- Blocks a truck's racking screw until the cubicle door is shut and both side latches are fully out.
- Datum: the screw's axis, with x to the right and z up; depth counts forward from the rear face of the box beam around it.
- Beam: 34 mm high inside. The piece must go in from above through a slot 130 x 9 mm, at depth 8.5 to 17.5.
- Screw: neck 13.6 mm across at depth 8 to 26. A 6 mm dog at depth 22 reaches 10.5 mm from the axis, and points left in both end positions.
- The door moves an 8 mm pin, at x 38, z 0, rearward by 7 mm; it carries this piece. A bush's face at depth 9 ends the stroke.
- Latch tails, 8 mm high, lie at depth 7.5 to 15.5. They end at x ±61 when home and at ±44 when drawn in.
- Up to 25 N m on the screw.
- Indoor; 1,200 a year.

The dog is stopped about 7 mm from the axis, so at 25 N m it pushes with 3.5 kN. I take heat-treated 42CrMo4, 8 mm thick, laser cut, reamed for the pin, tumbled and blackened.

An arch of 11.3 mm radius, open below, lets the plate drop over the neck and the dog swing freely. One tooth, 6 mm high, stands into the arch on the right. Its root, 6 × 8 mm, sees 73 MPa in shear. With the dog pointing left at home, the screw can turn some 135° before it is stopped.

At rest the plate lies at depth 16 to 24, in the dog's path; 7 mm further back it clears the dog by 2 mm. Its ends reach x ±60, so a latch that is more than 1 mm short of home stands behind them and blocks the stroke. The height of 33.4 mm leaves 0.3 mm above and below, and the beam's walls keep the plate from turning on its pin.

The part in OpenSCAD (millimetres):

```openscad
// Door fork. Its one tooth stops the screw's dog until both side latches are out and the cubicle's door is shut. It springs back wherever the dog stands within 130 degrees of home.
// x and z count from the screw's axis. y = 0 is the plate's front face, which lies at depth 24 at rest, and y runs rearward.

$fn = 96;

BEAM_HEIGHT = 40;
BEAM_WALL = 3;
DOOR_PIN_X = 38;
FORK_T = 8;
FORK_X = [-60, 60];
FORK_ARCH_R = 11.3;
FORK_TOOTH_H = 6;
SCREW_NECK_D = 13.6;

high = BEAM_HEIGHT / 2 - BEAM_WALL - 0.3;

// A rectangle from (u0, v0) to (u1, v1) with rounded corners.
module span(u0, u1, v0, v1, radius) {
    offset(r = radius)
        offset(delta = -radius)
            translate([u0, v0])
                square([u1 - u0, v1 - v0]);
}

module arch() {
    circle(r = FORK_ARCH_R);
    translate([-FORK_ARCH_R, -BEAM_HEIGHT])
        square([2 * FORK_ARCH_R, BEAM_HEIGHT]);
}

module profile() {
    difference() {
        span(FORK_X[0], FORK_X[1], -high, high, 2);
        arch();
        translate([DOOR_PIN_X, 0])
            circle(d = 8);
    }
    // tooth
    span(SCREW_NECK_D / 2 + 0.3, FORK_ARCH_R + 1, -FORK_TOOTH_H / 2, FORK_TOOTH_H / 2, 0.5);
}

translate([0, FORK_T, 0])
    rotate([90, 0, 0])
        linear_extrude(height = FORK_T)
            profile();
```
